- Holds down the lid of a hot water tank. A screw at its centre pushes the lid onto a soft gasket.
- Datum: middle of the lid's top; x along the strap.
- Two M4 studs at x ±89, with 8 mm spacers whose tops are at z 25.2.
- An M5 clinch nut at the centre needs a 6.4 mm hole.
- The lid's rim is raised to z 8 from 73 mm radius outwards.
- A hose clamp comes to 11.8 mm from the centre line on one side, other fittings to 12 mm on the opposite side.
- Walls at x ±96.2.
- Centre force up to 750 N; 1,100 N if all tolerances add up.
- Warm, damp air. 4,000 a year.

At 750 N between studs 178 mm apart, the middle carries 375 × 89 = 33,400 Nmm. A flat bar that fits beside the hose clamp would have to be thick, so the strap is a channel, open downward: 21 mm wide, 18 mm high, 1.5 mm stainless 304.

With the 6.4 mm hole taken out and the bends rounded, the section's stress at the legs' edges is 33,400 × 10.7 / 2,220 = 161 MPa. At 1,100 N it is about 236 MPa, above 304's minimum yield of 205, so a strap at that extreme may take a slight set. That needs a test.

Full-height legs would pass the lid's raised rim by only 0.7 mm. From x 40 outwards they taper to 12 mm, which leaves 4.3 mm where the rim begins; the bending moment falls off there too.

The strap is 190 mm long, 1.2 mm short of each wall. It is laser cut and bent on a press brake.

The model, in OpenSCAD:

```openscad
// Strap. Here z 0 is its top face, which lies 26.7 above the lid's top.

$fn = 96;

STRAP_T = 1.5;
STRAP_W = 21;
STRAP_H = 18;
STUD_X = 89;

w = STRAP_W / 2;
end = STUD_X + 6;
eps = 0.01;

// Section with its top at 0 and both top corners rounded.
module section(width, height, r) {
    hull() {
        for (s = [-1, 1])
            translate([s * (width / 2 - r), -r])
                circle(r);
        translate([-width / 2, -height])
            square([width, height - r]);
    }
}

module channel() {
    rotate([90, 0, 90])
        linear_extrude(2 * end, center = true)
            section(STRAP_W, STRAP_H, 2 * STRAP_T);
}

module inside() {
    translate([0, 0, -STRAP_T])
        rotate([90, 0, 90])
            linear_extrude(2 * end + 2 * eps, center = true)
                section(STRAP_W - 2 * STRAP_T, STRAP_H - STRAP_T + eps, STRAP_T);
}

module wedge(s) {
    rotate([90, 0, 0])
        linear_extrude(2 * w + 2 * eps, center = true)
            polygon([
                [s * 40, -STRAP_H],
                [s * 40, -STRAP_H - eps],
                [s * (end + eps), -STRAP_H - eps],
                [s * (end + eps), -12],
                [s * end, -12]
            ]);
}

module hole(d) {
    translate([0, 0, -STRAP_T - eps])
        cylinder(d = d, h = STRAP_T + 2 * eps);
}

module strap() {
    difference() {
        channel();
        inside();

        for (s = [-1, 1])
            wedge(s);

        for (x = [-STUD_X, STUD_X])
            translate([x, 0, 0])
                hole(4.5);
        hole(6.4);
    }
}

strap();
```
